Open-topped housing on a drone's frame, for battery, avionics and parachute. Datum: middle of its floor's underside, X forward, mm.

- Frame deck: 7 below, ending at x = 98 in front. Screws M3 (±38, ±70); M4 (±76, ±57), (66, ±32).
- Cables rise through 24 x 38 at (-72, 0); leg leads at (0, ±101).
- Battery tray: 109 x 195, central. Its 4.6 kg pack presses with 270 N in landings.
- Parachute: 90 diameter at x = 110; it recoils downward.
- Lid: seam at height 161; outline x -143 to 178, 236 wide, corners 25 rear, 58 front.
- Vented rear panel: 184 x 142, centred at height 85; M3 at ±84, ±63.
- Twin-lens sensors, 10 pitch, in both front corners at height 144, facing 12° outward, 10° up.
- Rain must drain; 100 a year.

The housing is a deep tub with many fixed points and a thin skin. I mould it in PA6 with an even 1.4 mm wall and 0.6 degrees of draft. At 100 a year the tool pays only over several years, but spares then come out alike and need little work.

Bosses under the floor reach down 7 mm, so the screws clamp solid plastic to the deck. The parachute overhangs the deck's front edge. Two ribs under the floor, 16 mm either side of the middle, carry its recoil back to the deck.

Water leaves through four 4 mm drains. A 3 mm kerb keeps it out of the cable opening, whose collar reaches down to the deck. A flange at the seam gives the lid's gasket a seat.

Two rear windows, 66 x 120 mm, leave a post between them. Slides form them, and the 13 mm lens holes are milled afterwards at their own angles: at 10 mm pitch each pair runs into one opening, where a drill would wander. The side walls are plain. A round boss on each, 86 mm across and 1 mm high, would lock the tub in a mould that opens along its height, and would thicken the wall from 1.4 to 2.4 mm, which invites sink marks and warping. Nothing would mate with it.

CAD program (build123d, mm):

```python
"""Pod."""

import functools
import math
from build123d import *

CLEAR = {3: 3.4, 4: 4.5}  # clearance holes by thread
FRAME_Z = 475  # middle of the frame above the ground
PLATE_T, PLATE_GAP = 3, 40
STUB_W = 42
WAIST_R = 165
WAIST_CENTRE = (WAIST_R + STUB_W / 2) * math.sqrt(2)
WAIST = WAIST_CENTRE - WAIST_R
TRAY_SCREWS = [(x, y) for x in (-38, 38) for y in (-70, 70)]
ISOLATORS = [(x, y) for x in (-76, 76) for y in (-57, 57)]  # M4 screws into the deck; the front two also hold the parachute
CABLE_WAY = (-72, 24, 38)  # x, length and width of the opening from the frame into the pod
ANCHORS = [(66, y) for y in (-32, 32)]  # the parachute's bridle is bolted through both plates
POD_Z, POD_REAR, POD_FRONT, POD_W, POD_T = 505, -143, 178, 236, 1.4  # the outline is the lid's
POD_REAR_R, POD_FRONT_R, POD_BOTTOM_R, POD_SEAM, POD_DRAFT = 25, 58, 10, 161, 0.6
POD_FEET = POD_Z - FRAME_Z - PLATE_GAP / 2 - PLATE_T
SPRUE_D = 3  # its stub stays under the floor
NOSE_RIBS = (-16, 16)  # they take the parachute's recoil to the frame
WALL_IN = 2.3
DRAINS, DRAIN_D, KERB = [(x, s * y) for x, y in ((142, 38), (-122, 16)) for s in (-1, 1)], 4, 3  # the kerb keeps water out of the cable way
GUTTER_Y, GUTTER_HOLE = 101, 7  # the legs' leads come up beside the battery
PANEL_Z = 85
PANEL_WINDOW, PANEL_WINDOW_Y = (66, 120), 42  # two of them in the pod's wall
PANEL_SCREWS = [(y, z) for y in (-84, 84) for z in (-63, 63)]
EYE_Z = 144
EYE_PITCH = 10
EYE_SEAT = 43
EYE_HOLE = 13
EYE_OUT, EYE_UP = 12, 10  # degrees from straight ahead: a field of 25 misses the drone's antenna masts and propeller blades
CHUTE_X = 110
CHUTE_D = 90
LOW = (Align.CENTER, Align.CENTER, Align.MIN)
HIGH = (Align.CENTER, Align.CENTER, Align.MAX)
CUT = Mode.SUBTRACT


def polar(r, angle):
    return r * math.cos(math.radians(angle)), r * math.sin(math.radians(angle))


def outline(points, plane=Plane.XY):
    """A polygon through (x, y) or (x, y, corner radius)."""
    with BuildSketch(plane) as shape:
        Polygon(*[p[:2] for p in points], align=None)
        for p in points:
            if len(p) > 2:
                fillet(shape.vertices().sort_by_distance(p[:2])[0], p[2])
    return shape.sketch


def rod(at, way, d, length, mode=Mode.ADD):
    with Locations(Plane(at, z_dir=way).location):
        Cylinder(d / 2, length, align=LOW, mode=mode)


def pod_plan(rear=0, side=None, front=None, z=0):
    """The pod's outline at z, drawn in by these amounts."""
    side, front = rear if side is None else side, rear if front is None else front
    x0, x1, y = POD_REAR + rear, POD_FRONT - front, POD_W / 2 - side
    r0, r1 = max(POD_REAR_R - rear, 5), POD_FRONT_R - side
    return outline([(x0, -y, r0), (x1, -y, r1), (x1, y, r1), (x0, y, r0)], Plane.XY.offset(z))


@functools.cache
def pod_skin(t):
    with BuildPart() as skin:
        extrude(pod_plan(WALL_IN + t, z=POD_SEAM), t - POD_SEAM, taper=POD_DRAFT)
        fillet(skin.edges().group_by(Axis.Z)[0], POD_BOTTOM_R - t)
    return skin.part


EYES = [Pos(POD_FRONT - POD_FRONT_R, s * (POD_W / 2 - POD_FRONT_R), EYE_Z) * Pos(*polar(EYE_SEAT, s * 45)) * Rot(0, 0, s * EYE_OUT) * Rot(0, -EYE_UP, 0) for s in (-1, 1)]
LENSES = [(0, s * EYE_PITCH / 2, 0) for s in (-1, 1)]
POD_SCREW_HOLES = ((TRAY_SCREWS, CLEAR[3]), (ISOLATORS + ANCHORS, CLEAR[4]))


def cable_way(grow, z):
    with BuildSketch(Plane.XY.offset(z)) as shape:
        with Locations((CABLE_WAY[0], 0)):
            RectangleRounded(CABLE_WAY[1] + 2 * grow, CABLE_WAY[2] + 2 * grow, 8 + grow)
    return shape.sketch


@functools.cache
def pod_outside():
    with BuildPart() as rib:
        with BuildSketch():
            with Locations((CHUTE_X, 0)):
                Rectangle(CHUTE_D + 10, 1.2)
        extrude(amount=-POD_FEET, taper=1)
        extrude(outline([(WAIST, -POD_FEET), (CHUTE_X + CHUTE_D / 2, 0), (POD_FRONT, 0), (POD_FRONT, -POD_FEET)], Plane.XZ), 2, both=True, mode=CUT)
    with BuildPart() as pod:
        add(pod_skin(0))
        extrude(pod_plan(0.3, z=POD_SEAM), -POD_T)  # the gasket's flange
        for places, d in POD_SCREW_HOLES:
            with Locations(*places):
                Cone(d / 2 + 2.2, d / 2 + 2.4, POD_FEET, align=HIGH)
        with Locations(*[(0, y) for y in NOSE_RIBS]):
            add(rib.part)
        extrude(cable_way(POD_T + 0.2, 0), -POD_FEET, taper=1.5)  # a collar that reaches down to the frame
        Cone(SPRUE_D / 2, SPRUE_D / 2 + 0.3, POD_FEET, align=HIGH)
    return pod.part


def moulded_pod():
    with BuildPart() as pod:
        add(pod_outside())
        add(pod_skin(POD_T), mode=CUT)
        extrude(cable_way(POD_T + 0.3, POD_T), KERB, taper=1.5)
        extrude(cable_way(0.35, POD_T + KERB), -KERB - POD_T - POD_FEET, taper=1.5, mode=CUT)
        for places, d in (*POD_SCREW_HOLES, (DRAINS, DRAIN_D), ([(0, -GUTTER_Y), (0, GUTTER_Y)], GUTTER_HOLE)):
            with Locations(*places):
                Cylinder(d / 2, 2 * POD_FEET, mode=CUT)
        with BuildSketch(Plane.YZ.offset(POD_REAR)):
            with Locations((-PANEL_WINDOW_Y, PANEL_Z), (PANEL_WINDOW_Y, PANEL_Z)):
                RectangleRounded(*PANEL_WINDOW, 10)
            with Locations(*[(y, PANEL_Z + z) for y, z in PANEL_SCREWS]):
                Circle(CLEAR[3] / 2)
        extrude(amount=7, mode=CUT)
    return pod.part


with BuildPart() as pod:
    add(moulded_pod())
    with Locations(*EYES):
        for spot in LENSES:
            rod(spot, (1, 0, 0), EYE_HOLE, 35, CUT)

result = pod.part
```
